- Supports the joint between two removable leaves of a service deck.
- Two steel joists run parallel, their facing sides 585 mm apart. They are 100 mm deep, and their tops are level with the underside of the leaves.
- The leaves are 4 mm steel sheet. They meet over the middle of this part with a 4 mm gap, and each must overlap it by at least 10 mm.
- Room: the depth of the joists.
- Load: a fitter with tools, 1.5 kN at mid span.
- It stays in place when the leaves are lifted out. Indoor.
- 80 a year.

Two strips of 10 mm and the gap ask for at least 24 mm of width. A square tube of 30 x 30 x 3 mm gives each leaf 13 mm, of which 8.5 mm is flat.

As a simple beam it bends with 1,500 N x 585 mm / 4 = 219 Nm. Less its round corners and a vent hole in the lower wall, the tube has about 2,180 mm³ of section modulus, so the stress is about 100 MPa. S235 carries that, and the sag is below 1 mm.

It is cut square to 585 mm and welded between the joists with its top level with theirs, so the leaves lie flat. The 4.5 mm vent lets hot air out while the ends are welded shut. A folded strip could do the same work, but would need a bend and a drawing; this is one saw cut and one hole.

The part in build123d (millimetres):

```python
"""Deck bearer."""

from build123d import *

Y = Vector(0, 1, 0)
Z = Vector(0, 0, 1)
VENT = 4.5
BOX_IN = 1060
DECK_JOIST = (50, 100, 3)
WELL_X = 300
JOIST_XS = (WELL_X + DECK_JOIST[0] / 2, BOX_IN - 100)
HANDRAIL = (30, 30, 3)


def rounds(diameter, length, starts=((0, 0, 0),), along=Z, mode=Mode.ADD):
    """Round bars or bosses, each from its start."""
    with Locations(*[Plane(start, z_dir=along) for start in starts]):
        Cylinder(diameter / 2, length, align=(Align.CENTER, Align.CENTER, Align.MIN), mode=mode)


def bores(diameter, depth, starts=((0, 0, 0),), along=Z):
    """Holes of a given depth, each from its start."""
    rounds(diameter, depth, starts, along, Mode.SUBTRACT)


def tube(section, length, start=0):
    """A hollow section (width along X, height along Y, wall) along Z; its corners are 1.5 walls round."""
    width, height, wall = section
    with BuildSketch(Plane.XY.offset(start)) as face:
        RectangleRounded(width, height, 1.5 * wall)
        RectangleRounded(width - 2 * wall, height - 2 * wall, 0.5 * wall, mode=Mode.SUBTRACT)
    extrude(face.sketch, length)


section = HANDRAIL
length = JOIST_XS[1] - JOIST_XS[0] - DECK_JOIST[0]

with BuildPart() as piece:
    tube(section, length)
    bores(VENT, section[2], [(0, -section[1] / 2, length / 2)], Y)

result = piece.part
```
